This is the weather cover of a robotic lawn mower, 10,000 a year, and it closes a tub holding lead batteries that can give off gas, aired by four push-in breather plugs with mesh for 12 mm holes, two in the tub's floor and two in this cover. With the datum on the ground under the rear axle (z up, nose toward -y), it rests on pillars, each with a 4.5 mm hole reached from below, at x ±120, y -300, z 142; x ±210, y -190, z 141.5; and x ±128, y 95, z 205, presses 0.9 mm into a 3.5 mm foam strip round the tub's rim, and ends at z 123 above a bumper of radius 278 centred at y -110. It clears battery tabs at z 194 and covers 240 mm wheels at x 191 to 232 (axle at z 120), leaves room for drive flanges 56 high and 72 wide on the axle, and carries a glued trim panel on top, a 170 × 114 mm keypad with its display centred at y 65, z 225 and tilted back 11°, and two M4 rain electrodes 10 mm apart at y 167, z 172, all in sun and rain, within 590 mm width and 280 mm height.

Sun and rain point to ASA, and 10,000 a year pays for a large mould. Body and fenders are one piece, so no joint lies above the wheels; a slide under each fender frees its hollow. The body's wall is 3 mm and the skirt has 1° of draft. The crown is 3.6 mm thick, of which the trim panel's recess takes 1.4 mm and leaves 2.2 mm.

The fender's inside runs at about 124 mm radius, 4 mm clear of the wheel. Notches in the skirt let the drive flanges stand through. Six bosses, 8.4 mm across at the tip, take 4.2 mm tapping screws in blind holes 15 mm deep, so none of them shows on top.

The sprue enters in the trim panel's recess. It is drilled away as a 6 mm hole, which the panel then covers. Gas from the batteries rises, so a 12 mm vent hole is drilled high in each side, at z 196, where the fender shelters it from rain. The electrodes stand in a small pocket behind the keypad.

The part in build123d (millimetres):

```python
"""Shell."""

import functools
import math
from build123d import *

WALL = 3
AXLE_Z = 120
SEAM_Z = 123  # lower edge of the shell
NOSE_Y = -110  # centre of the nose's arc, and the cutter's axis
NOSE_R = 268
TAIL_Y = -56  # centre of the rear wall's arc
TAIL_R = 244
SIDE_X = 159
SKIRT_DRAFT = 1
WING_EDGE = [(SIDE_X, -110), (207, -158), (275, -202)]  # rear edge of each wing, an arc
WING_TOP = [(0, 168), (150, 165), (270, 157)]  # radius, height
WING_ROUND = 20
CROWN_Y, CROWN_Z = -20, 238
CROWN_FRONT_R, CROWN_REAR_R = 960, 510
BROW_Y, BROW_END = -295, (-375, 153)  # where the crown turns down to the nose
FOOT_Z = 163
SPINE = [  # x, y of the spine's foot on the wings; x, y, z of its shoulder
    (0, -351, 0, -336, 183), (46, -338, 41, -323, 189), (81, -302, 70, -291, 200), (121, -233, 96, -226, 216), (147, -165, 108, -160, 228),
    (162, -110, 115, -108, 234), (179, -30, 126, -30, 238), (187, 60, 132, 60, 231), (193, 140, 147, 140, 213), (198, 220, 163, 220, 193)]
SHOULDER_BEVEL, SHOULDER_ROUND, FOOT_ROUND, EDGE_ROUND = 7, 8, 5, 3.5
DECK = [(-40, 243, 1), (20, 232, 2), (70, 220, 8), (110, 208, 22), (137, 197, 29), (160, 185, 29), (178, 173, 25), (200, 153, 22)]  # y, z, sweep at the ends
DECK_HALF = 140
SCOOP = [(88, 22), (104, 85), (121, 145), (138, 205)]  # inner edge of each rail, at the crown
SCOOP_LEAN = 22
KEYPAD_Y, KEYPAD_Z, KEYPAD_TILT = 65, 225, 11  # middle of the LCD
KEYPAD = [(0, -52), (30, -49), (52, -41), (67, -25), (79, 1), (85, 25), (83, 39), (73, 49), (43, 58), (0, 62)]  # half outline, in its own plane
PLINTH_RIM, PLINTH_SPREAD, PLINTH_H, PLINTH_ROUND = 4, 13, 24, 3
RIDGES = [((0, 147, 185), (60, 137, 187.5), (101, 116, 190)), ((0, 161, 177), (55, 152, 179), (96, 131, 182))]  # middle, flank, end of each ridge's core
RIDGE_R = 9
POCKET_Y, POCKET_Z, POCKET_W, POCKET_L = 167, 172, 24, 17
PANEL = [(38, -298), (54, -268), (63, -238), (68, -200), (67, -165), (64, -122), (63, -74), (69, -27), (81, 19)]  # side of the top panel
PANEL_TIP_Y, PANEL_BACK_Y = -310.5, -29
RECESS_DEEP = 1.4
RECESS_GAP = 8
CHEVRONS = [(29, -48), (21, -71), (17, -94)]  # half width, y of the rear corners
CHEVRON_W, CHEVRON_SWEEP = 8, 0.22
FENDER_X, FENDER_STEP_X, FENDER_R = 231, 196, 127.2
FENDER_DOME = [(FENDER_STEP_X, 128.4), (187, 129.2), (175, 123), (163, 107), (156, 94), (150, 89), (136, 88)]  # x, radius
FENDER_LINING = [(FENDER_X + 60, 125.2), (190, 124), (177, 119.7), (165.5, 105.3), (158.4, 92.2), (151, 86.1), (132, 85)]
FENDER_END = [(140, 72), (183, 103), (FENDER_X, 103.5)]  # rear end in plan
FENDER_CORNER = 14
SHELL_SCREWS = [(120, -300, 142), (210, -190, 141.5), (128, 95, 205)]  # x, y, height at which shell and chassis meet, on each side
SHELL_SPRUE, SPRUE_HOLE = (0, -150), 6  # drilled away, under the top panel
HIGH_VENT_Z, VENT_HOLE = 196, 12  # one under each fender, for a breather plug: lets out the batteries' gas
ELECTRODE_X = 5
BOSS_D, PILOT_D = 8.4, 3.4  # for 4.2 tapping screws
CORE_DRAFT = 0.6  # of bosses, ribs and pins
KEYPAD_SUNK = 0.8
KEYPAD_LEDGE = 5
FLANGE_H = 56
FLANGE_W = 72
tan = lambda degrees: math.tan(math.radians(degrees))
sin = lambda degrees: math.sin(math.radians(degrees))
cos = lambda degrees: math.cos(math.radians(degrees))
MID_MIN = (Align.CENTER, Align.CENTER, Align.MIN)
SIDES = (1, -1)  # the mower's left, its right
UP = (0, 0, 1)
KEYPAD_PLANE = Plane((0, KEYPAD_Y, KEYPAD_Z), x_dir=(1, 0, 0), z_dir=(0, sin(KEYPAD_TILT), cos(KEYPAD_TILT)))


def both_sides(points):
    """A half outline that starts on the centre line, with its mirror image before it."""
    return [(-p[0], *p[1:]) for p in points[:0:-1]] + list(points)


def shifted(points, by):
    """Points of a curve, each moved to the left of its way."""
    moved = []
    for k, (x, y) in enumerate(points):
        (x0, y0), (x1, y1) = points[max(k - 1, 0)], points[min(k + 1, len(points) - 1)]
        run = math.hypot(x1 - x0, y1 - y0)
        moved.append((x - by * (y1 - y0) / run, y + by * (x1 - x0) / run))
    return moved


def at(origin, z=UP, x=None):
    return (Plane(origin, z_dir=z) if x is None else Plane(origin, x_dir=x, z_dir=z)).location


def on_skirt(side):
    return at((side * (SIDE_X - (HIGH_VENT_Z - SEAM_Z) * tan(SKIRT_DRAFT)), 0, HIGH_VENT_Z), (side, 0, tan(SKIRT_DRAFT)))


def cone(z0, d0, z1, d1, x=0, y=0):
    """A round boss, pin or hole along z, with its draft."""
    if z0 > z1:
        z0, d0, z1, d1 = z1, d1, z0, d0
    base = Plane((x, y, z0))
    return Solid.make_cylinder(d0 / 2, z1 - z0, base) if d0 == d1 else Solid.make_cone(d0 / 2, d1 / 2, z1 - z0, base)


def drafted(tip, d, root, x=0, y=0):
    """A boss or core pin that is d across at its tip and grows toward its root."""
    return cone(tip, d, root, d + 2 * abs(tip - root) * tan(CORE_DRAFT), x, y)


def plan_outline(inset, nose_r=NOSE_R, corner=7):
    """The body seen from above, at the shell's lower edge."""
    with BuildSketch() as half:
        with Locations((0, NOSE_Y)):
            Circle(nose_r)
        with BuildSketch(mode=Mode.PRIVATE) as well:
            with BuildLine():
                ThreePointArc(*WING_EDGE)
                Polyline(WING_EDGE[-1], (400, WING_EDGE[-1][1]), (400, 300), (SIDE_X, 300), WING_EDGE[0])
            make_face()
        with Locations((0, TAIL_Y)):
            Circle(TAIL_R)
        add(well.sketch, mode=Mode.SUBTRACT)
        add(mirror(well.sketch, Plane.YZ, mode=Mode.PRIVATE), mode=Mode.SUBTRACT)
        if inset:
            offset(amount=-inset, kind=Kind.INTERSECTION)
        fillet(half.vertices().filter_by(lambda v: abs(v.X) > SIDE_X - 25), corner)
    return half.sketch


def plan_prism(inset):
    with BuildPart() as prism:
        with BuildSketch(Plane.XY.offset(SEAM_Z)):
            add(plan_outline(inset, NOSE_R + 4, 7 - inset))
        extrude(amount=135, taper=SKIRT_DRAFT)
    return prism.part


def crown(inset):
    """All that lies under the spine's top."""
    brow = (BROW_Y, CROWN_Z - CROWN_FRONT_R + math.sqrt(CROWN_FRONT_R**2 - (BROW_Y - CROWN_Y) ** 2))
    slope = math.degrees(math.asin((CROWN_Y - BROW_Y) / CROWN_FRONT_R))
    with BuildPart() as under:
        with BuildSketch(Plane.YZ):
            with BuildLine():
                top = (CROWN_Y, CROWN_Z)
                TangentArc(top, brow, tangent=(-1, 0))
                TangentArc(brow, BROW_END, tangent=(-cos(slope), -sin(slope)))
                tail = (CROWN_Y + CROWN_REAR_R * sin(30), CROWN_Z - CROWN_REAR_R * (1 - cos(30)))
                TangentArc(top, tail, tangent=(1, 0))
                Polyline(BROW_END, (BROW_END[0], 60), (tail[0], 60), tail)
            make_face()
            if inset:
                offset(amount=-inset, kind=Kind.INTERSECTION)
        extrude(amount=260, both=True)
    return under.part


def spine(inset):
    """The raised middle of the shell, with sloping flanks and a bevel round its shoulders."""
    rows = both_sides([(r[0], r[1]) for r in SPINE])
    inward = [(b[0] - a[0], b[1] - a[1]) for a, b in zip(rows, shifted(rows, inset * 1.24))]
    tops = both_sides([r[2:] for r in SPINE])
    with BuildPart() as body:
        for z in (SEAM_Z - 4, CROWN_Z + 6):
            way = [(z - FOOT_Z) / (t[2] - FOOT_Z) for t in tops]
            points = [(f[0] + (t[0] - f[0]) * k + i[0], f[1] + (t[1] - f[1]) * k + i[1]) for f, t, k, i in zip(rows, tops, way, inward)]
            with BuildSketch(Plane.XY.offset(z)):
                with BuildLine():
                    add(Edge.make_spline([Vector(p) for p in points], parameters=[sum(math.dist(a, b) for a, b in zip(rows[:k], rows[1:k + 1])) for k in range(len(rows))]))
                    Line(points[-1], points[0])
                make_face()
        loft(ruled=True)
        add(crown(inset * 1.2) - Box(900, 900, 300), mode=Mode.INTERSECT)
        shoulder = lambda: [e for e in body.edges() if e.geom_type == GeomType.BSPLINE and e.bounding_box().min.Z > 155 and e.bounding_box().size.Y > 20]
        chamfer(shoulder(), SHOULDER_BEVEL - inset / 3)
        fillet(shoulder(), SHOULDER_ROUND - inset)
    return body.part


def wing(inset):
    """The low deck round the nose, as a full disc."""
    with BuildPart() as disc:
        with BuildSketch(Plane.XZ.shift_origin((0, 0, 0)).offset(-NOSE_Y)) as profile:
            with BuildLine():
                top = [(r, z - inset) for r, z in WING_TOP]
                ThreePointArc(*top)
                Polyline(top[0], (0, SEAM_Z - 4), (top[-1][0], SEAM_Z - 4), top[-1])
            make_face()
            edge = NOSE_R - inset
            Polygon((0, SEAM_Z - 4), (edge + 4 * tan(SKIRT_DRAFT), SEAM_Z - 4), (edge - 60 * tan(SKIRT_DRAFT), SEAM_Z + 60), (0, SEAM_Z + 60), align=None, mode=Mode.INTERSECT)
            fillet(profile.vertices().filter_by(lambda v: v.X > 100 and v.Y > SEAM_Z), WING_ROUND - inset)
        revolve(axis=Axis((0, NOSE_Y, 0), (0, 0, 1)))
    return disc.part.rotate(Axis((0, NOSE_Y, 0), (0, 0, 1)), 90)


def drum(profile):
    """A solid of revolution about the rear axle, over the left wheel; profile: edges from its outer end inward."""
    with BuildPart() as body:
        with BuildSketch(Plane.XY.offset(AXLE_Z)):
            with BuildLine():
                add(profile)
                a, b = profile[0] @ 0, profile[-1] @ 1
                Polyline(a, (a.X, 0), (b.X, 0), b)
            make_face()
        revolve(axis=Axis((0, 0, AXLE_Z), (1, 0, 0)), revolution_arc=180)
    return body.part


def fender_drum():
    band = [(FENDER_X, FENDER_R), (FENDER_STEP_X, FENDER_R + 0.4)]
    return drum([Edge.make_line(*band), Edge.make_line(band[1], FENDER_DOME[0]), Edge.make_spline([Vector(p) for p in FENDER_DOME])])


def lining_drum(grow=0):
    """What lies under the fender."""
    a, b, *rest = [(x, r + grow) for x, r in FENDER_LINING]
    return drum([Edge.make_line(a, b), Edge.make_spline([Vector(p) for p in (b, *rest)], tangents=[Vector(-1, -0.01), Vector(-1, 0)])])


def fender():
    """The left fender, filled, with its two outer corners rounded."""
    with BuildPart() as body:
        add(fender_drum())
        with BuildSketch(Plane.XY.offset(SEAM_Z)) as plan:
            Polygon((130, -140), (FENDER_X + 0.8, -140), (FENDER_X + 0.8, FENDER_END[2][1]), FENDER_END[1], FENDER_END[0], (130, FENDER_END[0][1]), align=None)
            fillet(plan.vertices().filter_by(lambda v: v.Y > 90 and v.X > 200), FENDER_CORNER)
            fillet(plan.vertices().filter_by(lambda v: v.Y > 90 and v.X < 200), 30)
        extrude(amount=135, taper=SKIRT_DRAFT, mode=Mode.INTERSECT)
        with BuildSketch(Plane.XZ.offset(100)):
            Polygon((FENDER_X - FENDER_CORNER, SEAM_Z - 1), (FENDER_X + 2, SEAM_Z - 1), (FENDER_X + 2, SEAM_Z + FENDER_CORNER), (FENDER_X - FENDER_CORNER, SEAM_Z + FENDER_CORNER), align=None)
            with Locations((FENDER_X + 1.5 - FENDER_CORNER, SEAM_Z + FENDER_CORNER - 0.5)):
                Circle(FENDER_CORNER + 0.2, mode=Mode.SUBTRACT)
        extrude(amount=40, mode=Mode.SUBTRACT)
    return body.part


def scoop(inset):
    """What is taken from the spine between the two rails, down to the rear deck."""
    with BuildPart() as cut:
        for z in (CROWN_Z + 12, 150):
            with BuildSketch(Plane.XY.offset(z)):
                with BuildLine():
                    side = [(x + inset * 1.1 - (crown_z(y) - z) * tan(SCOOP_LEAN), y) for x, y in SCOOP]
                    lead = (z - CROWN_Z) * -0.1 - inset * 1.1
                    side[0] = (side[0][0], side[0][1] + lead)
                    other = [(-x, y) for x, y in side]
                    Spline(side)
                    Line(side[-1], other[-1])
                    Spline(other[::-1])
                    ThreePointArc(other[0], (0, PANEL_BACK_Y + 4 + lead), side[0])
                make_face()
        loft(ruled=True)
        add(deck(inset), mode=Mode.SUBTRACT)
    return cut.part


def crown_z(y):
    radius = CROWN_FRONT_R if y < CROWN_Y else CROWN_REAR_R
    return CROWN_Z - radius + math.sqrt(radius**2 - (y - CROWN_Y) ** 2)


def deck(inset):
    """All that lies under the rear deck: its contours are arcs."""
    line = shifted([(y, z) for y, z, _ in DECK], -inset)
    with BuildPart() as under:
        for x in (-1, -0.5, 0, 0.5, 1):
            with BuildSketch(Plane.YZ.offset(x * DECK_HALF * 1.1)):
                with BuildLine():
                    points = [(y - row[2] * (x * 1.1) ** 2, z) for (y, z), row in zip(line, DECK)] + [(235, 100)]
                    add(Edge.make_spline([Vector(p) for p in points], parameters=[0, 60, 110, 152, 181, 207, 229, 259, 325]))
                    Polyline(points[-1], (-45, 100), points[0])
                make_face()
        loft()
    return under.part


def keypad_outline(grow):
    with BuildSketch() as outline:
        with BuildLine():
            ring = both_sides(KEYPAD)[1:]
            moved = shifted([ring[-1], *ring, ring[0]], -grow)[1:-1]
            moved = moved[-1:] + moved[:-1]
            add(Edge.make_spline([Vector(p) for p in moved], periodic=True, parameters=list(range(len(moved) + 1))))
        make_face()
    return outline.sketch


def keypad_solid(top, bottom, top_grow, bottom_grow):
    with BuildPart() as body:
        for level, grow in ((top, top_grow), (bottom, bottom_grow)):
            with BuildSketch(KEYPAD_PLANE.offset(level)):
                add(keypad_outline(grow))
        loft(ruled=True)
    return body.part


def ridge(row, inset):
    middle, flank, end = row
    path = Edge.make_spline([Vector(p) for p in both_sides([middle, flank, end])])
    with BuildPart() as bead:
        with BuildSketch(Plane(path @ 0, z_dir=path % 0)):
            Circle(RIDGE_R - inset)
        sweep(path=path)
    return bead.part


def rain_pocket(inset):
    with BuildPart() as pocket:
        with BuildSketch(Plane.XY.offset(POCKET_Z - inset)):
            with Locations((0, POCKET_Y + 6)):
                RectangleRounded(POCKET_W + 2 * inset, POCKET_L + 12 + 2 * inset, 4 + inset)
        extrude(amount=24, taper=-10)
        fillet(pocket.edges().group_by(Axis.Z)[0], 2.5 + inset)
    return pocket.part


@functools.cache
def skin(inset):
    """The shell as one filled body without its fenders; with the wall as inset, the room under it."""
    with BuildPart() as body:
        add(spine(inset))
        add(scoop(inset), mode=Mode.SUBTRACT)
        add(wing(inset))
        if not inset:
            fillet([e for e in body.edges() if e.length > 500 and abs((e @ 0.5).Z - FOOT_Z) < 6 and (e @ 0.5).Y < SPINE[1][1]], FOOT_ROUND)
        with Locations((0, 60, SEAM_Z - 4)):
            Box(360, 320, 33, align=MID_MIN)
        add(plan_prism(inset), mode=Mode.INTERSECT)
        if not inset:
            fillet([e for e in body.edges() if (e @ 0.5).Z > 152 and abs(math.hypot((e @ 0.5).X, (e @ 0.5).Y - TAIL_Y) - TAIL_R) < 2.5 and e.bounding_box().min.Z > 152], EDGE_ROUND)
        add(keypad_solid(-inset * 1.15, -PLINTH_H, PLINTH_RIM - inset * 0.6, PLINTH_RIM + PLINTH_SPREAD - inset * 1.15))
        if not inset:  # the plinth's rim
            fillet([e for e in body.edges() if e.is_closed and abs(KEYPAD_PLANE.to_local_coords(e @ 0).Z) < 0.01], PLINTH_ROUND)
        for row in RIDGES:
            add(ridge(row, inset))
        add(rain_pocket(inset), mode=Mode.SUBTRACT)
    return body.part


def panel_outline(grow, tip_grow):
    with BuildSketch() as outline:
        with BuildLine():
            side = shifted(PANEL, -grow)
            side[0] = shifted(PANEL, -tip_grow)[0][0], PANEL[0][1] - tip_grow
            side[-1] = side[-1][0], side[-1][1] + grow
            other = [(-x, y) for x, y in side]
            Spline(side)
            ThreePointArc(side[-1], (0, PANEL_BACK_Y + grow * 4), other[-1])
            Spline(other)
            Polyline(other[0], *[(x, PANEL_TIP_Y - tip_grow) for x in (-2, 2)], side[0])
        make_face()
    return outline.sketch


def panel_prism(grow, tip_grow):
    with BuildPart() as prism:
        with BuildSketch(Plane.XY.offset(185)):
            add(panel_outline(grow, tip_grow))
        extrude(amount=60)
    return prism.part


def chevrons(grow):
    with BuildPart() as prisms:
        for half, y in CHEVRONS:
            for level, more in ((crown_z(y) - 4, grow + 0.3), (crown_z(y) + 2, grow - 0.3)):
                with BuildSketch(Plane.XY.offset(level)) as bar:
                    x, back, front, sweep_ = half + more, y + more, y - CHEVRON_W - more, half * CHEVRON_SWEEP
                    Polygon((-x, back), (-x, front), (0, front - sweep_), (x, front), (x, back), (0, back - sweep_), align=None)
                    fillet(bar.vertices(), 1.5)
            loft(ruled=True)
    return prisms.part


def axle_notch():
    """The opening in the shell's left skirt that the drive's flange stands in."""
    with BuildPart() as notch:
        with BuildSketch(Plane.YZ.offset(SIDE_X - 8)) as face:
            half, top = FLANGE_W / 2 + 1.5, AXLE_Z + FLANGE_H / 2 + 1.5
            Polygon((-half - 2, SEAM_Z - 6), (half + 2, SEAM_Z - 6), (half, top), (-half, top), align=None)
            fillet(face.vertices().group_by(Axis.Y)[-1], 6)
        extrude(amount=10)
    return notch.part


def keypad_opening():
    return keypad_solid(1, -6, 0.8 - KEYPAD_LEDGE, -0.8 - KEYPAD_LEDGE)


def shell_room():
    """What the core forms: the inside of the body and of the fenders' roots."""
    root = lining_drum() & plan_prism(WALL)
    return skin(WALL) + root + mirror(root, Plane.YZ)


@functools.cache
def moulded_shell():
    arch = fender() - (lining_drum() - plan_prism(0))
    with BuildPart() as shell:
        add(skin(0))
        add([arch, mirror(arch, Plane.YZ, mode=Mode.PRIVATE)])
        add(panel_prism(RECESS_GAP, 3) - crown(RECESS_DEEP) - (chevrons(0) & crown(-1)), mode=Mode.SUBTRACT)
        add(keypad_solid(1, -KEYPAD_SUNK, 1, 0.3), mode=Mode.SUBTRACT)
        add(shell_room(), mode=Mode.SUBTRACT)
        add([keypad_opening(), axle_notch(), mirror(axle_notch(), Plane.YZ, mode=Mode.PRIVATE)], mode=Mode.SUBTRACT)
        for x, y, z in SHELL_SCREWS:  # screw bosses
            add([drafted(z, BOSS_D, z + 17.2, s * x, y) for s in SIDES])
            add([drafted(z + 15, PILOT_D - 0.2, z - 1, s * x, y) for s in SIDES], mode=Mode.SUBTRACT)
        add([cone(POCKET_Z - 5, 4.2, POCKET_Z + 1, 4.4, s * ELECTRODE_X, POCKET_Y) for s in SIDES], mode=Mode.SUBTRACT)
    return shell.part


with BuildPart() as shell:
    add(moulded_shell())
    add(cone(CROWN_Z - 25, SPRUE_HOLE, CROWN_Z, SPRUE_HOLE, *SHELL_SPRUE), mode=Mode.SUBTRACT)
    add([on_skirt(s) * cone(-5, VENT_HOLE, 1, VENT_HOLE) for s in SIDES], mode=Mode.SUBTRACT)

result = shell.part
```
